- Holds a depth camera on the front of a finned computer, on a robot's chest.
- Datum: the computer's front face, at the height of the camera's centre; x across, z up.
- Camera: 124 mm wide, 29 high, 27 deep, 135 g; two M3 threads in its flat back at x ±47.5, z 0. It looks straight ahead.
- Computer: 162 mm wide, top edge at z 19. Its two upper fixing screws, M3, pass at x ±75, z 11, and are driven from the front.
- Its cooling slots end at z −12. Its fan, 80 mm across, is centred at z −41; hide as little of it as possible.
- Indoor use, beside a warm computer.
- Quantity: 60 a year.

A 135 g camera needs little strength; the bracket mostly has to bring two screw patterns together. It is a flat 4 mm plate, powder printed in PA12, which needs no tool for 60 pieces.

The computer's own upper screws clamp it at x ±75. That is 13 mm outside the camera's ends, so a key reaches them with the camera in place. The camera goes on first, with two countersunk M3 screws from behind. Their heads must lie flush because the plate sits flat on the computer, and 4 mm leaves about 2.3 mm under the cone.

The plate is 162 mm wide at the top and narrows to the camera's 124 mm below. Its lower edge stops at z −10, clear of the cooling slots. The camera itself hangs to z −14.5, so the plate hides no more of the fan than the camera does.

The part in CadQuery (millimetres):

```python
"""Camera bracket, drawn where it sits on the chest: the brief's datum lies at x 0, y -62, z 147, and the camera looks toward -y."""

import cadquery as cq

CLEARANCE = {2: 2.4, 2.5: 2.9, 3: 3.4, 4: 4.5, 5: 5.5, 6: 6.6, 8: 9}
COUNTERSINK = 2.24  # times the thread
TORSO_IN = 71
TORSO_WALL = 8
TORSO_EDGE = TORSO_IN + TORSO_WALL / 2
PC_W = 162
PC_Z = (31, 166)
PC_FACE = -62
PC_SCREW_Z = (39, 158)
CAMERA, CAMERA_Z, CAMERA_PLATE, CAMERA_SCREW_X = (124, 29, 27), 147, 4, 47.5


def both_sides(half):
    """A half outline and its mirror image."""
    return [*half, *((-x, z) for x, z in reversed(half))]


def make_camera_bracket():
    corners = both_sides([(PC_W / 2, PC_Z[1]), (PC_W / 2, PC_SCREW_Z[1] - 8), (CAMERA[0] / 2, CAMERA_Z - 10)])
    return (
        cq.Workplane("XZ", origin=(0, PC_FACE, 0))
        .polyline(corners)
        .close()
        .extrude(CAMERA_PLATE)
        .edges("|Y")
        .fillet(3)
        # Seen from behind: local x runs along z, local y along x
        .copyWorkplane(cq.Workplane("ZX", origin=(0, PC_FACE, 0)))
        .pushPoints([(PC_SCREW_Z[1], s * TORSO_EDGE) for s in (1, -1)])
        .hole(CLEARANCE[3])
        .pushPoints([(CAMERA_Z, s * CAMERA_SCREW_X) for s in (1, -1)])
        .cskHole(CLEARANCE[3], COUNTERSINK * 3, 90)
    )


result = make_camera_bracket()
```
